Between the handle and the metal frame of a gift date stamp there is a short neck. It carries the whole push of the hand, up to 150 N, straight down into the frame, and it is in plain view.

Take the frame's flat top as the datum. It is 15 mm from front to back. From its centre rises a steel stem, 4 mm thick, with a flange 6 mm across and 0.8 mm high at its base. The neck surrounds the stem and must bear on the frame, not on the flange. The handle's end stands on the neck 11 mm up. It is 11.6 mm across and wears a brass ring of 12.5 mm outside diameter, which the neck has to keep from slipping down.

Indoor use, with inky fingers now and then. 50,000 a year.

A short column in pure compression can be wood. I turn it from beech dowel with the grain along the axis and paint it black, which hides ink marks.

The bore is 4.2 mm, which leaves 0.1 mm of glue all round the stem. A counterbore 6.2 mm across and 1 mm deep clears the flange by 0.2 mm above, so the push goes through the foot. The foot is 10 mm across, inside the frame's 15 mm.

The outline has a 12 mm bead between two coves. The thinnest ring of wood is where the lower cove passes the top of the counterbore, about 9.4 mm outside and 6.2 mm inside, or 39 mm². There 150 N makes 3.9 MPa, far below what beech bears along the grain.

The collar at the top is 12.5 mm across, flush with the brass ring, and closes it in from below. Both coves have 0.6 mm radii for the turning tool.

CAD program (OpenSCAD, mm):

```openscad
// Neck.

$fn = 96;

NECK_H = 11;
RING_D = 12.5;
COVE_R = 0.6;
FOOT = [5, 0.6];
FOOT_COVE = [4.3, 1.5];
BEAD = [6, 4.5];
COVE = [4.7, 7.3];
COLLAR_Z = 10.3;
STEM_D = 4;
FLANGE_D = 6;
FLANGE_H = 0.8;
GLUE = 0.1;
eps = 0.01;

// Centre of the arc that leaves a straight down and ends at b
function tangent_centre(a, b) =
    let (d = a - b)
    [a.x - d * d / (2 * d.x), a.y];

// Centre of the circle through a, b and c
function circle_centre(a, b, c) =
    let (m = (a + c) / 2, n = [a.y - c.y, c.x - a.x], u = b - m, v = a - m)
    m + n * (u * u - v * v) / (2 * n * u);

// Points of the arc about centre from a to b, without a itself
function arc(centre, a, b, steps = 32) =
    let (
        u = a - centre,
        v = b - centre,
        start = atan2(u.y, u.x),
        end = atan2(v.y, v.x)
    )
    [for (i = [1:steps])
        let (t = start + (end - start) * i / steps)
        centre + norm(u) * [cos(t), sin(t)]];

module neck_profile() {
    collar = [RING_D / 2, COLLAR_Z];
    outline = concat(
        [[RING_D / 2, NECK_H], collar],
        arc(tangent_centre(collar, COVE), collar, COVE),
        arc(circle_centre(COVE, BEAD, FOOT_COVE), COVE, FOOT_COVE),
        [FOOT, [FOOT[0], 0], [0, 0], [0, NECK_H]]
    );
    // Round the two inner corners, at FOOT_COVE and COVE
    offset(r = -COVE_R) offset(delta = COVE_R) polygon(outline);
}

module neck() {
    rotate_extrude()
        difference() {
            neck_profile();
            // Stem hole
            translate([-eps, -eps])
                square([STEM_D / 2 + GLUE + eps, NECK_H + 2 * eps]);
            // Flange recess
            translate([-eps, -eps])
                square([FLANGE_D / 2 + GLUE + eps, FLANGE_H + 2 * GLUE + eps]);
        }
}

neck();
```
